A bench vise's swivel lock is tightened by hand with a sliding cross bar in each of its two nuts.

- The nut is 24 mm across, with a 10 mm cross hole through its axis.
- The bar must slide from end to end and never fall out.
- A flat wall stands 28 mm from the nut's axis. Slid fully one way, the bar's short end must pass that wall as the nut turns.
- A pull of 300 N at the long end must give at least 22 N m and leave the bar straight.
- It is gripped with bare or oily hands, in a damp workshop.
- Number needed: 4,000 a year.

Length settles most of this. At 106 mm, with a 5 mm head on each end, the bar slides 36 mm either way from the middle. The long end then reaches 89 mm from the nut's axis and the short end 17 mm, well inside the 28 mm to the wall. Pulled at the middle of its head, the long end gives 300 N x 86.5 mm = 26 N m.

The shank is 9.5 mm, for an easy slide in the 10 mm hole. Where it leaves the nut it sees 22.4 N m / 84 mm³ = 266 MPa, too much for plain S235. I use the bolt steel 23MnB4, which also suits cold heading.

The heads are 12.5 mm across, so they can't pass the hole, and their edges are rounded 1 mm for the hand. One is formed first; the other is upset after the zinc-plated bar is in its nut.

The part in CadQuery (millimetres):

```python
"""Lock bar. The second head is upset after the bar is in its nut."""

import cadquery as cq

LOCK_BAR_D = 9.5
LOCK_BAR_L = 106
LOCK_BAR_HEAD_D = 12.5
LOCK_BAR_HEAD_H = 5

heads = (
    cq.Workplane("XY")
    .pushPoints([(0, 0, s * (LOCK_BAR_L - LOCK_BAR_HEAD_H) / 2) for s in (-1, 1)])
    .cylinder(LOCK_BAR_HEAD_H, LOCK_BAR_HEAD_D / 2)
    .edges("%CIRCLE")
    .fillet(1)
)
bar = cq.Workplane("XY").cylinder(LOCK_BAR_L, LOCK_BAR_D / 2).union(heads)

result = bar
```
